A hand lever turns this shaft through 130° to charge a switch's spring; 3,000 a year, indoors, lightly greased. Measure from the rear face of the front frame plate, rearwards positive.

- Bushes of 20 mm bore: one in the 4.76 mm front plate, flange 0 to 1.5; one in the rear plate, flange 85.5 to 87, plate to 90.4.
- A loose lever on its own 20 mm bush: 2 to 13.5.
- A cam of S355, 22 mm bore: 13.5 to 19.9. It must turn with the shaft; a driver pin, welded into both cheeks, passes through it and turns it.
- Two crank cheeks, 25.2 mm bore: 32.7 to 39 and 65 to 71.4, also fixed to the shaft. The spring pushes between them with up to 2.25 kN.
- The lever's socket, 20 mm bore, starts at -6.8, with an 8 mm cross pin at -15.8.

The hand may put in 100 N m.

The bores step up from both ends towards the cheeks, so I turn the shaft from S355 bar, which also welds well. The middle is a 28.6 mm collar, 26 mm long, and the cheeks are pushed against it from either side onto 25 mm seats. It sets their spacing without a jig. In front follows a 22.03 mm seat for the cam, then the 19.94 mm journal for the loose lever, front bush and socket.

The cam's seat measures 22.022 to 22.035 mm after plating (p6, for an H7 bore). A seat 0.06 mm over a 22 mm bore is a heavy press: it strains the bore to 210,000 x 0.06 / 22, about 570 MPa, and S355 yields at 355. With p6 it is 0.035 mm at most, which gives about 334 MPa. That light press is enough, as the driver pin turns the cam.

The rear shoulder leaves 0.3 mm to the rear bush. In front the cam stands 0.3 mm proud of its seat and all but touches the loose lever's bush, so the cam stops the shaft there, not the shoulder. That bush still has 0.5 mm to the front one, so the shaft is held endways without clamping, with about 0.8 mm of play in all.

The weakest place in torsion is the cross-pin hole. An 8 mm hole leaves about 1,030 mm³ of torsion modulus, so 100 N m gives 97 MPa. Bending from the spring is small: about 49 N m at the thick middle. The shaft is 122 mm long and is zinc plated after the cheeks are welded on.

The model, in CadQuery:

```python
"""Operating shaft.

z runs forwards from the shaft's rear end, which lies 97.4 mm behind the front plate's rear face (FRONT_Y).
"""

import cadquery as cq

PLATE = 3.42
FRONT_T = 4.76
HEAVY = 6.35
LEVER_T = 9.53
PLAY = 0.06
NOSE_Y = 348
STUD_L = 30
PILLAR_L = 87
BLACK_Y = -NOSE_Y
REAR_Y = BLACK_Y - PLATE - STUD_L
FRONT_Y = REAR_Y - PLATE - PILLAR_L
DECK_Y = FRONT_Y - FRONT_T
SHAFT_D = 20
SEAT_D = 25
BUSH_L = 11.5
BUSH_T = 1.5
CAM_BORE = 22
SPRING_Y = FRONT_Y + 52
CHEEK_GAP = 26
LINK_GAP = 0.5
STAND_OFF = 2 * BUSH_T + LINK_GAP
TRIGGER_Y = FRONT_Y + STAND_OFF + LEVER_T
BEAM_Y = TRIGGER_Y + LINK_GAP + HEAVY
CHEEK_Y = (SPRING_Y - CHEEK_GAP / 2, SPRING_Y + CHEEK_GAP / 2 + HEAVY)
SOCKET_Y = DECK_Y - 2
CROSS_D = 8
CROSS_AT = 9
JOURNAL = SHAFT_D - PLAY


def length_of(steps):
    return sum(step[1] for step in steps)


SHAFT_Y = REAR_Y + 7
SHOULDER_Y = REAR_Y - PLATE - BUSH_T - 0.3
TRIGGER_SHOULDER = TRIGGER_Y - LEVER_T - BUSH_T + BUSH_L + 0.3
OPERATING_SHAFT = [(JOURNAL, SHAFT_Y - SHOULDER_Y, 1), (SEAT_D, SHOULDER_Y - SPRING_Y - CHEEK_GAP / 2), (28.575, CHEEK_GAP), (SEAT_D, CHEEK_Y[0] - BEAM_Y),
                   (CAM_BORE + 0.03, BEAM_Y - TRIGGER_SHOULDER, 0.3), (JOURNAL, TRIGGER_SHOULDER - SOCKET_Y + 2 * CROSS_AT, 1)]  # the cam's seat is p6 after plating


def contour(steps):
    """Corners (radius, z) of a turned piece; ends and shoulders are chamfered."""
    points, z = [], 0
    for k, (d, length, *given) in enumerate(steps):
        edge = given[0] if given else 0.5
        low, high = (edge * (not 0 <= j < len(steps) or steps[j][0] < d) for j in (k - 1, k + 1))
        points += dict.fromkeys([(d / 2 - low, z), (d / 2, z + low), (d / 2, z + length - high), (d / 2 - high, z + length)])
        z += length
    return points


def turned(steps):
    return (
        cq.Workplane("XZ")
        .polyline([(0, 0), *contour(steps), (0, length_of(steps))])
        .close()
        .revolve(360, (0, 0, 0), (0, 1, 0))
    )


def cross_hole(z, d):
    return cq.Workplane("YZ", origin=(0, 0, z)).circle(d / 2).extrude(30, both=True)


SHAFT_CROSS = (SHAFT_Y - SOCKET_Y + CROSS_AT, CROSS_D)

result = turned(OPERATING_SHAFT).cut(cross_hole(*SHAFT_CROSS))
```
